- Front of the cover on a vacuum chamber's door. It hides the warm door plate, frames the window and carries the handle. Air pressure acts on the plate behind, not on this part.
- Datum: the window's centre. The view through the door is 125 x 200 mm high, with 30 mm corners.
- The housing behind is 380 mm wide and reaches 184 mm up. The deck lies 187 mm below the centre, and the door swings over it.
- The hinge axis is 180 mm to the left.
- Joined to its back: a sheet rim along its edge; four 12 mm posts at 40 mm left and 140 mm right, 142 mm up and down; a 12 mm switch rod 167 mm right, 150 mm down; a glass pane over the window.
- Bow handle: M6 threads 90 mm apart, pulled with 50 N.
- Indoors, on a white machine. 30 a year.

This sheet is what the user sees and pulls. I cut it by laser from 2 mm DC01, which welds readily to rim, posts and rod and is coated after welding. It weighs 115,000 mm² x 2 mm x 7.85 g/cm³ = 1.8 kg, a light load for four posts.

It is 380 mm wide, as the housing, and 368 mm high. Its lower edge therefore passes 3 mm above the deck, and its upper edge lines up with the housing's top.

The opening repeats the 125 x 200 mm view with its 30 mm corners, so the sheet hides nothing of it.

Two 6.6 mm holes for the handle lie 160 mm right of centre, 45 mm above and below it. That is 340 mm from the hinge axis, so a small pull turns the door. It is also only 30 mm from the edge, where the welded rim stiffens the sheet against the 50 N.

CAD program (build123d, mm):

```python
"""Door face."""

import math
from build123d import *

DECK_T = 2
HANDLE_PITCH = 90
BOX_W = 380
BOX_H = 368
DOOR_R = 18
DOOR_HANDLE_X = 160
WINDOW, WINDOW_R = (125, 200), 30
PX = (1, 0, 0)
PY = (0, 1, 0)
PZ = (0, 0, 1)
ADD, CUT, BOTH = Mode.ADD, Mode.SUBTRACT, (-1, 1)
CLEAR = {3: 3.4, 4: 4.5, 5: 5.5, 6: 6.6, 8: 9}


def at(point, z_way=PZ, x_way=None):
    """The place whose origin is point and whose z and x axes point these ways."""
    return Location(Plane(point, x_dir=x_way or (PY if abs(tuple(z_way)[0]) > 0.9 else PX), z_dir=z_way))


def oblong(width, height, radius=0, u=0, v=0):
    return [(u + i * width / 2, v + k * height / 2, radius) for i, k in ((-1, -1), (1, -1), (1, 1), (-1, 1))]


def boss(d, points, way, length, mode=ADD):
    with Locations(*[at(p, way) for p in points]):
        Cylinder(d / 2, length, align=(Align.CENTER, Align.CENTER, Align.MIN), mode=mode)


def drill(d, points, way, depth):
    boss(d, points, way, depth, CUT)


def profile(plane, *outlines):
    """A sketch of closed outlines; a corner (u, v, radius) is rounded."""
    with BuildSketch(plane) as sketch:
        for corners in outlines:
            turn = sum(a[0] * b[1] - b[0] * a[1] for a, b in zip(corners, [*corners[1:], corners[0]]))
            Polygon(*[c[:2] for c in (corners if turn > 0 else corners[::-1])], align=None)
        round_corners = [c for corners in outlines for c in corners if len(c) > 2 and c[2]]
        for radius in sorted({c[2] for c in round_corners}):
            fillet([v for v in sketch.vertices() if any(c[2] == radius and math.hypot(v.X - c[0], v.Y - c[1]) < 1e-4 for c in round_corners)], radius)
    return sketch.sketch


def prism(axis, ends, *outlines, mode=ADD):
    """Outlines extruded along X (drawn in y, z), Y (x, z) or Z (x, y) from one end to the other."""
    start = min(ends)
    plane, way = {"X": (Plane.YZ.offset(start), PX), "Y": (Plane.XZ.offset(-start), PY), "Z": (Plane.XY.offset(start), PZ)}[axis]
    extrude(profile(plane, *outlines), max(ends) - start, dir=way, mode=mode)


def grown(outline, by, u=0):
    return oblong(outline[0] + 2 * by, outline[1] + 2 * by, outline[2] + by, u)


def window(by=0):
    return grown((*WINDOW, WINDOW_R), by)


with BuildPart() as face:
    prism("Y", (0, DECK_T), oblong(BOX_W, BOX_H, DOOR_R))
    prism("Y", (0, DECK_T), window(), mode=CUT)
    drill(CLEAR[6], [(DOOR_HANDLE_X, 0, s * HANDLE_PITCH / 2) for s in BOTH], PY, DECK_T)

result = face.part
```
